- Job: hold 96 cell samples, read by fluorescence from above, with no light crossing. Single use; 500,000 a year.
- Datum: footprint centre, bench at z = 0; column 1 left, row A rear.
- Carriers: footprint 127.76 × 85.48 mm, height 14.35, flange 2.41 high with flat ledge ≥1.27.
- Wells: 12 × 8, centred, pitch 9; ≥330 µl; undersides ≥2 mm up. Film seals their tops.
- Loose lid: rests on the outer edge at z = 14.35, centred by ribs 123.0 × 81.0 apart there. Skirt foot at z = 7.85, 124.6 × 82.6 inside, corners R0.8 left, R7.3 right. It must not fit reversed.
- Stacks on another bare plate, or a lid's flat edge, 125.8 × 83.8 outside, round a border 122.8 × 80.8, 1 high.
- Loads: 8.5 N stacked; 10 N grip on long sides below the lid; 1000 × g with full wells, standing on its edge.
- Plate mass ≤45 g. −80 to 60 °C.

To stay under 45 g, the plate is a hollow shell with 96 separate cups, injection moulded in black polystyrene.

- **Cups:** 8 mm across with walls and floor of about 0.7 mm, leaving about 1 mm for steel between neighbours. Wells 11 mm deep hold 372 µl and clear the bench by 2.65 mm.
- **Webs:** 9.4 mm deep along each row and column. They carry the spin load to the walls and back up the gripped band.
- **Side:** flange, fluted grip band to 6.2 mm, then an upper wall 122.5 × 80.5 mm at the rim, 0.25 mm a side inside the lid's ribs. Its corners, R1 left and R6.5 right, block a reversed lid.
- **Top:** the deck is sunk 0.6 mm, so film meets only the rims.
- **Feet:** eight, inside the walls, rest on a bare rim 1.2 mm up. Their toes centre the plate on a rim or border.

The flange ledge narrows from 1.3 mm to 1.0 mm at its corners, a shortfall. The grip band's corners must go from R0.8 to R1.5, which keeps the ledge at 1.3 mm all round.

The model, in FreeCAD:

```python
"""Plate."""

import FreeCAD as App
import Part
from FreeCAD import Vector
from math import radians, sqrt, tan

WALL = 1.2
DRAFT = 1
EDGE_R, STEP_R = 0.3, 0.2  # blends of the ceilings and of the steps; the roots of webs and ribs stay sharp
BASE_L, BASE_W, BASE_R = 127.76, 85.48, 3.2
FLANGE_H, PLATE_H = 2.41, 14.35
BAND_L, BAND_W, BAND_R, SHOULDER_Z = 124.3, 82, 0.8, 6.2
UPPER_L, UPPER_W = 122.8, 80.8
UPPER_R = (1, 6.5)  # corners at column 1 and at column 12: they key the lid
TOP_INSET = (PLATE_H - SHOULDER_Z) * tan(radians(DRAFT))
TOP_L, TOP_W = UPPER_L - 2 * TOP_INSET, UPPER_W - 2 * TOP_INSET
GRIP_COUNT, GRIP_PITCH, GRIP_R, GRIP_DEPTH = 81, 1, 0.4, 0.2
FOOT_WALL, FOOT_POCKET_H = 1.5, 1.2  # the pocket takes the lid's border or the rim of the plate below
FOOT_X, FOOT_Y, FOOT_T = 45, 27, 0.8  # two stacking feet inside each wall
FOOT_REACH, STACK_PLAY, TOE_LEAD = 0.9, 0.3, 0.5  # over the rim below, beside it, and the lead-in
INSIDE_R = 0.6  # least corner radius of a pocket's outline
RIM_W, RIM_H, RIM_DRAFT = 1, 0.6, 5  # outer rim and well rims above the deck
DECK_Z = PLATE_H - RIM_H
UNDER_DECK_Z = DECK_Z - WALL
STEP_Z = SHOULDER_Z - WALL
MARK_X, MARK_Y, MARK_R, MARK_H = -56.5, 35.5, 2, 0.3
COLUMNS, ROWS, PITCH = 12, 8, 9
MOUTH_D, THROAT_D, MOUTH_LEAD = 7, 6.7, 0.5
FLOOR_D, WELL_DEPTH, FLOOR_R, FLOOR_T = 6.4, 11, 0.3, 0.7
CUP_D, CUP_DRAFT, CUP_CHAMFER = 8, 0.6, 0.4  # walls of 0.7, which leave 1 of mould steel between neighbours
WEB_T, WEB_H, WEB_DRAFT = 0.7, 9.4, 0.5  # webs from cup to cup and on to the walls, down to the floors
WEB_L, WEB_W = UPPER_L - 2 * STEP_R, UPPER_W - 2 * STEP_R
FLOOR_Z = PLATE_H - WELL_DEPTH
SINK = 0.3  # how far a rib reaches into the wall that carries it


def lean(height, angle=DRAFT):
    return height * tan(radians(angle))


def polygon(points):
    """A closed wire through these points."""
    return Part.makePolygon(points + points[:1])


def outline(length, width, radii, z):
    """A level rectangle with one corner radius at its left end and another at its right."""
    x, y = length / 2, width / 2
    left, right = radii
    corners = ((x - right, y - right, right, 0), (left - x, y - left, left, 90),
               (left - x, left - y, left, 180), (x - right, right - y, right, 270))
    arcs = [Part.makeCircle(r, Vector(cx, cy, z), Vector(0, 0, 1), start, start + 90) for cx, cy, r, start in corners]
    edges = []
    for arc, following in zip(arcs, arcs[1:] + arcs[:1]):
        edges += [arc, Part.makeLine(arc.Vertexes[-1].Point, following.Vertexes[0].Point)]
    return Part.Wire(edges)


def block(length, width, radii, z, height, inset=0, angle=DRAFT):
    """A rounded rectangle drawn upward with draft, or downward if the height is negative."""
    radii = [max(radius - inset, INSIDE_R) for radius in radii]
    wires = []
    for rise in (0, height):
        shift = lean(abs(rise), angle)
        wires.append(outline(length - 2 * (inset + shift), width - 2 * (inset + shift),
                             [radius - shift for radius in radii], z + rise))
    return Part.makeLoft(wires, True, True)


def web(length, width):
    """A web drawn downward from the deck with draft."""
    wires = []
    for drop in (0, WEB_H):
        x, y = length / 2 - lean(drop, WEB_DRAFT), width / 2 - lean(drop, WEB_DRAFT)
        z = UNDER_DECK_Z - drop
        wires.append(polygon([Vector(-x, -y, z), Vector(x, -y, z), Vector(x, y, z), Vector(-x, y, z)]))
    return Part.makeLoft(wires, True, True)


def spread(count, pitch):
    """Evenly spaced positions, centred on zero."""
    return [pitch * (i - (count - 1) / 2) for i in range(count)]


def well_places():
    return [Vector(x, y, 0) for x in spread(COLUMNS, PITCH) for y in spread(ROWS, PITCH)]


def level(shape, z):
    """The flat face at this height."""
    return [f for f in shape.Faces if isinstance(f.Surface, Part.Plane)
            and abs(f.normalAt(0, 0).z) > 0.999 and abs(f.CenterOfMass.z - z) < 0.01][0]


def turned(*profile):
    """A ring or plug about Z, from its (radius, z) corners."""
    face = Part.Face(polygon([Vector(r, 0, z) for r, z in profile]))
    return face.revolve(Vector(0, 0, 0), Vector(0, 0, 1), 360)


def well_cup():
    """The outside of one well: a cup with a sloping rim above the deck. The blend at its neck is a chamfer"""
    bottom, neck = FLOOR_Z - FLOOR_T, CUP_D / 2
    foot = neck - lean(UNDER_DECK_Z - bottom, CUP_DRAFT)
    return turned((0, bottom), (foot - CUP_CHAMFER, bottom), (foot, bottom + CUP_CHAMFER), (neck, UNDER_DECK_Z - STEP_R),
                  (neck + STEP_R, UNDER_DECK_Z), (neck + STEP_R, DECK_Z), (neck, PLATE_H), (0, PLATE_H))


def well_bore():
    bore = turned((0, FLOOR_Z), (FLOOR_D / 2, FLOOR_Z), (THROAT_D / 2, PLATE_H - MOUTH_LEAD), (MOUTH_D / 2, PLATE_H), (0, PLATE_H))
    return bore.makeFillet(FLOOR_R, level(bore, FLOOR_Z).Edges)


def stacking_foot():
    """A rib that stands on the rim of a plate below (outer edge at y = 0); its toe centres that rim, or a lid's border."""
    toe, back = -STACK_PLAY, -FOOT_WALL
    profile = ((back, 0), (toe - TOE_LEAD, 0), (toe, TOE_LEAD), (toe + lean(FOOT_POCKET_H - TOE_LEAD), FOOT_POCKET_H),
               (FOOT_REACH, FOOT_POCKET_H), (FOOT_REACH + lean(STEP_Z - FOOT_POCKET_H), STEP_Z), (0, STEP_Z),
               (0, FOOT_POCKET_H + SINK), (back, FOOT_POCKET_H + SINK))
    rib = Part.Face(polygon([Vector(-FOOT_T, y, z) for y, z in profile])).extrude(Vector(2 * FOOT_T, 0, 0))
    # The sides have draft: full thickness at the step, thinner toward the bottom
    root = FOOT_T / 2
    tip = root - lean(STEP_Z)
    sides = ((-tip, 0), (tip, 0), (root, STEP_Z), (-root, STEP_Z))
    wedge = Part.Face(polygon([Vector(x, 2 * back, z) for x, z in sides])).extrude(Vector(0, -4 * back, 0))
    return rib.common(wedge)


base = (BASE_L, BASE_W, (BASE_R, BASE_R))
band = (BAND_L, BAND_W, (BAND_R, BAND_R))
upper = (UPPER_L, UPPER_W, UPPER_R)

# Flange, grip band and upper wall
steps = [block(*shape, foot, top - foot)
         for shape, foot, top in ((base, 0, FLANGE_H), (band, FLANGE_H, SHOULDER_Z), (upper, SHOULDER_Z, PLATE_H))]
plate = steps[0].multiFuse(steps[1:]).removeSplitter()
for z in (FLANGE_H, SHOULDER_Z, PLATE_H):
    plate = plate.makeFillet(STEP_R, level(plate, z).Edges)

grips = []
for side in (-1, 1):
    for x in spread(GRIP_COUNT, GRIP_PITCH):
        start = Vector(x, side * (BAND_W / 2 + GRIP_R - GRIP_DEPTH), FLANGE_H + EDGE_R)
        grips.append(Part.makeCylinder(GRIP_R, SHOULDER_Z - FLANGE_H, start, Vector(0, -side * lean(1), 1)))
plate = plate.cut(grips)

# Hollow underside that follows the three steps
for shape, wall, foot, top in ((base, FOOT_WALL, 0, FOOT_POCKET_H), (band, WALL, FOOT_POCKET_H, STEP_Z), (upper, WALL, STEP_Z, UNDER_DECK_Z)):
    plate = plate.cut(block(*shape, foot, top - foot, wall))
    plate = plate.makeFillet(EDGE_R, level(plate, top).Edges)

# Deck, sunk inside the outer rim
plate = plate.cut(block(*upper, PLATE_H, -RIM_H, TOP_INSET + RIM_W, RIM_DRAFT))
plate = plate.makeFillet(STEP_R, level(plate, DECK_Z).Edges)

# Arrowhead that points at well A1
triangles = []
for z in (0, MARK_H):
    r = MARK_R - 2 * lean(z, RIM_DRAFT)
    triangles.append(polygon([Vector(r, 0, z), Vector(-r / 2, r * sqrt(3) / 2, z), Vector(-r / 2, -r * sqrt(3) / 2, z)]))
mark = Part.makeLoft(triangles, True, True)
mark.Placement = App.Placement(Vector(MARK_X, MARK_Y, DECK_Z), App.Rotation(Vector(0, 0, 1), -30))
plate = plate.fuse(mark)

# Stacking feet
foot = stacking_foot()
feet = []
for angle, along, across in ((0, FOOT_X, TOP_W), (90, FOOT_Y, TOP_L), (180, FOOT_X, TOP_W), (270, FOOT_Y, TOP_L)):
    for way in (-1, 1):
        placed = foot.translated(Vector(way * along, -across / 2, 0))
        feet.append(placed.rotated(Vector(0, 0, 0), Vector(0, 0, 1), angle))
plate = plate.multiFuse(feet).removeSplitter()

# Webs along the rows and columns, which carry the wells and brace the gripped walls
row_web, column_web = web(WEB_L, WEB_T), web(WEB_T, WEB_W)
plate = plate.multiFuse([row_web.translated(Vector(0, y, 0)) for y in spread(ROWS, PITCH)])
plate = plate.multiFuse([column_web.translated(Vector(x, 0, 0)) for x in spread(COLUMNS, PITCH)])

# Wells
cup, bore = well_cup(), well_bore()
plate = plate.multiFuse([cup.translated(place) for place in well_places()]).removeSplitter()
plate = plate.cut([bore.translated(place) for place in well_places()])

result = plate
Part.show(result)
```
